This is the central beam of a small delivery vehicle's welded steel frame, joining the front suspension to the load-carrying rear. Positions run rearward from the front axle, on the centreline. Two 3 mm suspension plates surround the beam, with outer faces 89 mm before and behind the axle. Side members 40 mm wide butt against both flanks at 310 mm, and a cross member meets the rear end at 900 mm. All members are 60 mm high. M6 screws hold a tray underneath at 370, 620 and 870 mm, and a floor support on top at 400 and 640 mm, 14 mm left of centre. Webs and damper plates are welded on between them; moving parts begin 94 mm from the centreline. In a pothole the axle pushes up with 4.5 kN, and one wheel, 445 mm from the centreline, may take most of it. Road spray and salt reach it; 200 a year.

The worst section lies just ahead of the side members, 290 mm from the axle: 4.5 kN x 0.29 m = 1.3 kN m. One wheel hitting alone also twists the beam, so I want a closed section. Box tube in S355 gives that with a saw cut and a drill.

The height is fixed at 60 mm. At 80 mm wide with a 2 mm wall, the section modulus is about 10.6 cm³ and the bending stress about 125 MPa, against a yield of 235 in S235. But with the whole push on one wheel, the twist is 4.5 kN x 0.445 m = 2.0 kN m, which puts about 111 MPa of shear in the wall. Together they come to √(125² + 3 x 111²) = 230 MPa, so S235 would have no reserve. I therefore chose S355, which yields at 355 MPa and leaves a margin of 1.5 at the same size. The width stays well inside the suspension.

The tube is 1,010 mm long. It ends at the cross member and runs 21 mm past the front plate, so that this plate can be welded all round. A 2 mm wall holds too little thread for M6, so the five screw places are 9 mm holes for rivet nuts, two on top and three below. The tube is powder coated after welding, with the whole frame. Powder hardly reaches its inside, and the sawn front end would let in spray and salt. So after coating, the inside is waxed through that end, which is then closed with a push-in plug for 80 x 60 x 2 tube.

CAD program (CadQuery, mm):

```python
"""Spine. x runs to the left from the centreline, y to the rear from the front axle, z up from the road."""

import cadquery as cq

FRAME_Z, FRAME_H, FRAME_W, FRAME_WALL, FRAME_R = 195, 60, 40, 2, 4
FRAME_TOP, FRAME_MID = FRAME_Z + FRAME_H, FRAME_Z + FRAME_H / 2
SPINE_W = 80
SPINE_FRONT = -110
RAIL_X = 290
CROSS_Y = (920, 1100)
RIVNUT_D = 9
TRAY_SCREWS = [(x, y) for x in (-RAIL_X, 0, RAIL_X) for y in (370, 620, 870)]
BEARER_X = RAIL_X - 14
BEARER_SCREW_Y = (400, 640, 1100, 1340)


def level(z):
    return cq.Workplane("XY", origin=(0, 0, z))


def top_seats(spots, diameter=RIVNUT_D):
    return level(FRAME_TOP).pushPoints(spots).circle(diameter / 2).extrude(-FRAME_WALL - 1)


def bottom_seats(spots):
    return level(FRAME_Z).pushPoints(spots).circle(RIVNUT_D / 2).extrude(FRAME_WALL + 1)


SPINE_Y = (SPINE_FRONT, CROSS_Y[0] - FRAME_W / 2)
CENTRE_BEARER_X = RAIL_X - BEARER_X

# Box tube in S355; after coating, its inside is waxed and its front end plugged
rear = cq.Workplane("XZ", origin=(0, SPINE_Y[1], FRAME_MID))
length = SPINE_Y[1] - SPINE_Y[0]
bore = (
    rear.rect(SPINE_W - 2 * FRAME_WALL, FRAME_H - 2 * FRAME_WALL)
    .extrude(length)
    .edges("|Y")
    .fillet(FRAME_R - FRAME_WALL)
)
spine = (
    rear.rect(SPINE_W, FRAME_H)
    .extrude(length)
    .edges("|Y")
    .fillet(FRAME_R)
    .cut(bore)
    .cut(top_seats([(CENTRE_BEARER_X, y) for y in BEARER_SCREW_Y[:2]]))
    .cut(bottom_seats([spot for spot in TRAY_SCREWS if spot[0] == 0]))
)

result = spine
```
